Four fuse covers stand side by side on a 690 V switch. A sliding bar through the live poles has to hold them while it is ON. Origin where the handle and drive axes cross; x right, y forwards, z up, in mm.
- Driven by a 4.2 pin, y 33 to 49, circling the y axis at radius 8.6: at 119° from x in OFF, 29° in ON, 151° in Test.
- Tunnels on the poles: 16.1 long, starting at x 35.5, 70.5, 105.5 and 140.5; y 33.7 to 38.3, z 1.7 to 7.5.
- Cover walls, 1 thick, lie within 1.15 of x 18, 53, 88, 123 and 158. Each has a keyhole: z 1.7 to 7.5 around the bar, but only 4.2 to 7.5 behind it, open to the rear.
- Covers pull forwards freely in OFF and Test; in ON all four are held.
- Left of the poles, stay between y 33 and 38.2.
- The handle's shaft, 6 square, turns on the y axis and runs right through that space: its corners sweep a radius of 4.24. Its sides stand upright and level in OFF; with the pin at Test it has turned 9 to 45° the same way as the pin, as there is play between them.
- The pedestal's right-hand wall, x 15 to 17, has a gate for the bar: z 1.7 to 7.5, forwards to y 38.3.
- It goes on from above, with the pin already in place.
- Yearly need: 20,000.

The bar crosses four live poles, so it must insulate: PA6-GF30 V0, moulded in one piece 157 mm long and 4 mm thick.

The pin moves it 8.6 × (cos 29° − cos 119°) = 11.7 mm to the right for ON, and 3.4 mm to the left for Test. At the first four wall positions the bar is cut down to a neck 2.7 mm high, which passes the keyhole's narrow part. Each neck runs from 2.2 mm left to 5.55 mm right of the joint between covers, so the walls are still free after the shift to Test.

In ON the full 5.2 mm height stands at the walls. It reaches down to z 2, where the narrow part ends at 4.2: an overlap of 2.2 mm. The plain right-hand end then reaches x 159.7 and holds the last cover's outer wall too.

The head has an upright slot 4.4 mm wide, so the pin's rise and fall doesn't lift the bar. The slot is open below, to hook over the pin.

Over the handle's shaft the bar's underside is at z 4.5, 0.26 mm above the circle of the corners. Lying on its tunnels' floors, which rise 0.1 mm with their draft, the bar sinks 0.2 mm and keeps only 0.06 mm: check on the first mouldings that no corner rubs. In Test the full height begins at x 3.15, z 2, which is inside that circle, but the shaft then turns a flat side to it. At the nearest, with the shaft at 9°, the gap is 3.15 × cos 9° + 2 × sin 9° − 3 = 0.4 mm.

The model, in CadQuery:

```python
"""Lock bar, standing in OFF. Its front faces -Y here, so the brief's y is this program's -Y."""

from math import cos, radians
import cadquery as cq

DRAFT = 0.5
POLES, PITCH = 4, 35  # the first pole is the neutral
TEST = 45
LOST_OPENING = 13  # the handle turns so far towards Test before the cam pin follows
OVERRUN = TEST - LOST_OPENING  # the cam pin's turn from OFF to Test
CASE_RIGHT = 18
CAM_R = 8.6
CAM_PIN = 4.2
CAM_OFF = 119
CAM_X = CAM_R * cos(radians(CAM_OFF))
BAR_TEST = CAM_R * cos(radians(CAM_OFF + OVERRUN)) - CAM_X
BAR_REAR, BAR_FRONT, BAR_LOW, BAR_NECK, BAR_TOP, NECK_HALF = 34, 38, 2, 4.5, 7.2, 2.2
HALF = PITCH / 2
POLE_X = [CASE_RIGHT + HALF + PITCH * n for n in range(POLES)]


def prism(u0, u1, v0, v1):
    """Extrudes a rectangle from the bar's rear to its front; it narrows on the way by the draft."""
    return (
        cq.Workplane("XZ", origin=(0, -BAR_REAR, 0))
        .moveTo((u0 + u1) / 2, (v0 + v1) / 2)
        .rect(u1 - u0, v1 - v0)
        .extrude(BAR_FRONT - BAR_REAR, taper=DRAFT)
    )


joints, tip = [x - HALF for x in POLE_X], POLE_X[-1] + 7.5
part = prism(CAM_X - 5, tip, BAR_NECK, BAR_TOP).union(prism(CAM_X - 5, CAM_X + 5.5, BAR_NECK, 13.5))
for start, end in zip([6.5, *(x + NECK_HALF - BAR_TEST for x in joints)], [*(x - NECK_HALF for x in joints), tip]):
    part = part.union(prism(start, end, BAR_LOW, BAR_TOP))  # the necks between these free the covers in OFF and Test

# the cam pin's slot narrows from the front to the rear
slot_top = CAM_R + CAM_PIN / 2 + 0.3
slot = (
    cq.Workplane("ZX", origin=(0, -BAR_FRONT, 0))
    .moveTo(slot_top / 2, CAM_X)
    .rect(slot_top, CAM_PIN + 0.2)
    .extrude(BAR_FRONT - BAR_REAR, taper=DRAFT)
)

result = part.cut(slot)
```
